- Four of these keep a ring coil of about 0.25 kg from rattling between the two faces of its plastic case, two on each side.
- Gap to fill: 3.1 mm, between the case's flat inner face and the coil.
- Coil face, from the coil's centre: flat between radii 15 and 23 mm, rounded away beyond. Bands of wire about 15 mm wide cross it, with gaps of up to 17 mm between them at mid-face.
- A copper strap covers the case's face to 13 mm either side of the vertical centreline. The case's side wall is 28.7 mm out.
- The pad must stay in place while the case is closed over it.
- Up to 120 °C in service; 240,000 a year.

The gap varies with how the wires lie, so the pad has to be soft. Silicone sponge stands the 120 °C. Its self-adhesive back holds it on the case's face until the coil is in, with no extra part.

At 4 mm the sponge is squeezed by 0.9 mm in the 3.1 mm gap, a little over a fifth of its thickness. That keeps it pressing while leaving room for an uneven winding.

The pad is 24 mm long because a shorter one could drop into a 17 mm gap between two bands of wire and press on nothing. Its 10 mm width covers the flat of the coil's face. Centred 19.5 mm from the centreline, it clears the strap by 1.5 mm. The outline is a plain rectangle with 1 mm corners, cut from sheet by a steel-rule die.

CAD program (FreeCAD, mm):

```python
"""Coil pad. Origin: middle of the face that sticks to the case, 19.5 mm to one side of the coil's axis; the coil lies toward -Z."""

import FreeCAD as App
import Part
from FreeCAD import Vector

PAD = (10, 24, 4)
PAD_R = 1

pad = Part.makeBox(*PAD, Vector(-PAD[0] / 2, -PAD[1] / 2, -PAD[2]))
corners = [e for e in pad.Edges if e.BoundBox.ZLength > PAD[2] / 2]
result = pad.makeFillet(PAD_R, corners)

Part.show(result)
```
